- The sheet cover of a band saw's bow has a notch, so that the lowered bow passes over the open vise jaw. This part closes the notch toward the idler, the wheel that the blade runs round at this end of the bow.
- Heights are from the cover's inner face; distances are from the notch's back edge.
- Notch: 103 mm wide and about 90 mm deep, open at the front. The part joins the 1.5 mm steel cover along the other three sides.
- Jaw: its back needs room up to 12 mm high. Its face plate stands at the mouth, and the bow's own notch there is 32 mm high.
- Idler: the face of its rim is at 18.5 mm height. The rim comes to about 76 mm from the back edge. The blade lies round the idler's far half, away from the notch.
- The blade guide passes one corner of the mouth, above 20 mm.
- Coolant and chips; 2,000 a year.

The pocket has to fit between jaw and idler, which leaves only the heights from 12 to 18.5 mm for its floor. That calls for thin sheet: 1.52 mm DC01, laser cut and folded, then welded to the cover and powder coated with it.

Three walls, 13 mm high, fold down to the cover along the notch's sides. The front edge folds the other way. This lip rises to 32.5 mm, so it shuts the bow's notch too, and it runs at a slant that keeps about 7 mm from the idler's rim. One of its corners is cut off for the guide. Short reliefs at the ends of the folds keep the corners from tearing.

The floor's inside lies at 14.5 mm, which leaves 18.5 - 14.5 = 4 mm to the idler's rim. That is the weak point: the floor must stay flat through welding, and the first run must be at the slowest speed. The blade's teeth stand lower than the rim, at 15 mm, but never over the floor: the blade leaves the idler 54 mm behind the notch's back edge, and then runs more than 20 mm to the side of the pocket.

The part in CadQuery (millimetres):

```python
"""Jaw pocket.

The cover's inner face is at z = -25, with the idler toward +z. The notch's back edge is at x = -524, with its mouth toward +x.
The idler is the wheel that the blade runs round at this end of the bow.
"""

import cadquery as cq

Z = cq.Vector(0, 0, 1)
SHEET_THIN = 1.52
RIM_N = -25

LIP_RELIEF = (0.7, 1.6)
COVER_NOTCH, POCKET_N, POCKET_LIP = [(-524, 31), (-524, 134)], -12, [(-452, 33), (-439.5, 132)]  # the pocket for the open jaw: its back, floor, and lip beside the idler


def cover_lip(start, end, height, relief, up=Z):
    """Folds a lip up along that side of a sheet which lies to its left."""
    t, run = SHEET_THIN, cq.Vector(*end) - cq.Vector(*start)
    along = run.normalized()
    section = cq.Plane(origin=cq.Vector(*start) + along * relief, xDir=up.cross(along), normal=along)
    return (
        cq.Workplane(section)
        .moveTo(3 * t, -t)
        .lineTo(3 * t, 0)
        .lineTo(t, 0)
        .tangentArcPoint((0, t), relative=False)
        .lineTo(0, height)
        .lineTo(-t, height)
        .lineTo(-t, t)
        .tangentArcPoint((t, -t), relative=False)
        .close()
        .extrude(run.Length - 2 * relief)
    )


t, ((back, low), (_, high)), (start, end) = SHEET_THIN, COVER_NOTCH, POCKET_LIP
walls = [(start[0] - 4 * t, low), (back, low), (back, high), (end[0] - 4 * t, high)]

# closes the notches of cover and bow toward the idler
pocket = (
    cq.Workplane("XY", origin=(0, 0, POCKET_N))
    .polyline([(back + t, low + t), (start[0] - 2 * t, low + t), (end[0] - 2 * t, high - t), (back + t, high - t)])
    .close()
    .extrude(t)
)
for a, b in zip(walls, walls[1:]):
    pocket = pocket.union(cover_lip((*a, POCKET_N), (*b, POCKET_N), POCKET_N - RIM_N, LIP_RELIEF[1], -Z))
pocket = pocket.union(cover_lip((*start, POCKET_N + t), (*end, POCKET_N + t), 18, LIP_RELIEF[1]))

# the front guide passes here
guide = (
    cq.Workplane("YZ", origin=(start[0] - t, 0, 0))
    .polyline([(low, POCKET_N + 7), (low + 17, POCKET_N + 21), (low, POCKET_N + 21)])
    .close()
    .extrude(end[0] - start[0] + t)
)

result = pocket.cut(guide)
```
